- Carries one end of a roller in the fork of a crawler's arm; two are used per roller, one from each side.
- Datum: the middle of the roller, z = 0.
- Bearings: one 608 per side, 8 mm bore, from z 2.5 to 9.5; inner ring 12.5 mm across, with a rubber seal outside it.
- Fork: sides 26 mm apart inside. They can spring inward by 0.4 mm in all.
- An M5 bolt with a lock nut runs through everything and is tightened hard. The bearings must not feel it.
- Roller load up to 70 N, in water and grit.
- 800 a year.

If the bolt's clamp went through the inner rings it would load the balls sideways, so it needs its own path. The two bushes meet at the middle of the roller and form a solid tube from one side of the fork to the other. Together they are 25.6 mm long, and the fork springs shut on them by 0.4.

Each is turned from 303 bar, which cuts freely and resists rust. The seat is 7.99 mm and slides into the bearing; around the 5.2 mm bolt hole it leaves a wall of 1.4 mm.

The collar starts at z 9.6, so the pair of bearings keeps 0.2 mm of float. At 11 mm across it bears on the 12.5 mm inner ring only and stays off the seal.

CAD program (CadQuery, mm):

```python
"""Roller bush. Two of them meet at z = 0 and carry the clamp of the bolt."""

import cadquery as cq

CLEAR = {3: 3.4, 5: 5.2}
EDGE, LEAD = 0.5, 0.3  # chamfers on outer edges and on lead-ins
ARM_T = 1.5
ARM_W = 29
FORK_PLAY = 0.4  # the two bushes drop into a fork that is bent 0.4 wide; the bolt then springs it shut on them
ROLLER_W = 21
ROLLER_MOUTH = 1
ROLLER_BEARING = (8, 22, 7, 12.5)  # 608: bore, outside, width, inner ring
BUSH_D, BUSH_PLAY, ROLLER_FLOAT = 11, 0.01, 0.2
ROLLER_BEARING_X = ROLLER_W / 2 - ROLLER_MOUTH
BUSH_L, BUSH_SEAT_L = (ARM_W - FORK_PLAY) / 2 - ARM_T, ROLLER_BEARING_X + ROLLER_FLOAT / 2

bore, seat, collar = CLEAR[5] / 2, (ROLLER_BEARING[0] - BUSH_PLAY) / 2, BUSH_D / 2
bush = (
    cq.Workplane("XZ")
    .polyline([(bore, 0), (seat - LEAD, 0), (seat, LEAD), (seat, BUSH_SEAT_L), (collar, BUSH_SEAT_L),
               (collar, BUSH_L - EDGE), (collar - EDGE, BUSH_L), (bore, BUSH_L)])
    .close()
    .revolve(360, (0, 0, 0), (0, 1, 0))
)

result = bush
```
